In a telescoping robot leg, a ball screw's nut must push a sliding bar up and down. This part joins the two. Origin: screw axis, at the seat under the nut's flange; z up.
- Nut: body 28 mm, reaching 40 below the seat; flange 48 mm across and 10 thick, with flats at y = ±20; six 5.5 mm flange holes on a 38 circle, at 0, 45, 135, 180, 225 and 315° from x.
- Bar: its face is the plane x = −0.5, its edge y = −22. At y = −30 it has M5 threads at z 1 and 15, and 5 mm dowels, 5 proud, at z −12 and 28.
- Thrust: 2,600 N at peak, either way.
- A second slide passes at x = 15.5; beside the bracket its edge is at y = −39 and its rail's edge is at y = −40.5.
- A fixed plate has its face at x = −28.5. Two ribs on it reach x = −14.5: one ends at y = −20.5, the other begins at y = 24.
- At the lower end of travel, 30 mm are free below the seat.
- 40 pieces a year.

The thrust acts 30 mm beside the bar's screws, so the bracket is a short cantilever with 2,600 × 30 = 78 N m at its root. I mill it from 7075-T6.

The plate under the nut is 18 mm thick, which leaves 12 of the 30 mm free at the bottom. A tongue 14 mm thick lies on the bar's face and stops 2 mm short of the second slide. Where the tongue leaves the bar, the section is 14 × 18 and the lever 22 mm: 57,200/756 = 76 MPa, low for this alloy.

Along the bar the tongue grows to 52 mm tall, so that the dowels can stand 40 apart. Each then takes 1,950 N from the moment and 1,300 N of thrust, about 2,340 N together, or 119 MPa in shear. The two M5 screws between them only clamp; their heads are sunk flush with the tongue, so that nothing stands out beside the slide. The nut's bore has 0.2 mm of play, so the screw finds its own line before the flange is tightened.

The model, in build123d:

```python
"""Nut bracket A. Here the screw's axis is at x = 31.5, y = 48, and the seat under the nut's flange at z = 566."""

from functools import cache
from build123d import *

CORNER_X = 267
CLEAR = {3: 3.4, 4: 4.5, 5: 5.5, 6: 6.6}
SINK = {3: 6, 4: 8, 5: 10, 6: 11}
LEAD_IN = 0.5
DOWEL_HOLE = 5.03
BEAM_OUT = 152
HIP_X = BEAM_OUT - CORNER_X
OUTPUT_Z = 110
SPINE_IN = HIP_X + OUTPUT_Z
SPINE_T = 8
MIDDLE_T = 12
GUIDE_H = 16
SPINE_OUT = SPINE_IN + SPINE_T
MIDDLE_IN = SPINE_OUT + GUIDE_H
MIDDLE_OUT = MIDDLE_IN + MIDDLE_T
SHANK_IN = MIDDLE_OUT + GUIDE_H
MIDDLE_BACK = 26
SCREW_AT = (31.5, 48)
NUT_Z = 566
NUT_D = 28
NUT_PCD = 38
NUT_HOLES = (0, 45, 135, 180, 225, 315)
NUT_SCREW_Y, NUT_SCREW_Z, NUT_DOWEL_Z, TONGUE_TOP = 18, (567, 581), (554, 594), 600
X = Vector(1, 0, 0)
Z = Vector(0, 0, 1)
CUT = Mode.SUBTRACT
UP = (Align.CENTER, Align.CENTER, Align.MIN)


def block(xs, ys, zs, mode=Mode.ADD):
    with Locations((min(xs), min(ys), min(zs))):
        Box(abs(xs[1] - xs[0]), abs(ys[1] - ys[0]), abs(zs[1] - zs[0]), align=Align.MIN, mode=mode)


def rounds(points, way, d, length, mode=Mode.ADD):
    with Locations(*[Plane(Vector(p), z_dir=way).location for p in points]):
        Cylinder(d / 2, length, align=UP, mode=mode)


def drill(points, way, d, depth):
    rounds(points, way, d, depth, CUT)


def counterbore(points, way, m, through, grip):
    """Holes for socket head screws that leave the length grip under the head."""
    drill(points, way, CLEAR[m], through)
    drill(points, way, SINK[m], through - grip)


def seat(points, way, d, depth):
    """Bores with a lead-in."""
    drill(points, way, d, depth)
    with Locations(*[Plane(Vector(p), z_dir=way).location for p in points]):
        Cone(d / 2 + LEAD_IN, d / 2, LEAD_IN, align=UP, mode=CUT)


def outline(plane, points):
    """A face on the plane; a point's third number rounds that corner."""
    with BuildSketch() as sketch:
        Polygon(*[p[:2] for p in points], align=None)
        for p in points:
            if len(p) > 2:
                fillet(sketch.vertices().sort_by_distance((p[0], p[1], 0))[0], p[2])
    face = sketch.face()
    return plane * (face if face.normal_at().Z > 0 else -face)


def level(z):
    return Plane.XY.offset(z)


def nut_screws(z):
    return [Vector(*SCREW_AT, z) + Vector(NUT_PCD / 2, 0, 0).rotate(Axis.Z, a) for a in NUT_HOLES]


@cache
def make_nut_bracket_a():
    low, neck = NUT_Z - 18, MIDDLE_BACK + 4
    with BuildPart() as bracket:
        extrude(outline(level(low), [(7, neck, 2), (MIDDLE_OUT, neck, 3.5), (MIDDLE_OUT, 10), (SHANK_IN - 2, 10), (SHANK_IN - 2, neck, 3.5), (56, neck, 2), (56, 69, 10), (7, 69, 10)]), NUT_Z - low)
        block((MIDDLE_OUT, SHANK_IN - 2), (10, MIDDLE_BACK), (low, TONGUE_TOP))
        seat([(*SCREW_AT, NUT_Z)], -Z, NUT_D + 0.2, NUT_Z - low)
        drill(nut_screws(low), Z, 5, NUT_Z - low)
        counterbore([(SHANK_IN - 2, NUT_SCREW_Y, z) for z in NUT_SCREW_Z], -X, 5, SHANK_IN - 2 - MIDDLE_OUT, 9)
        drill([(MIDDLE_OUT, NUT_SCREW_Y, z) for z in NUT_DOWEL_Z], X, DOWEL_HOLE, SHANK_IN - 2 - MIDDLE_OUT)
    return bracket.part


result = make_nut_bracket_a()
```
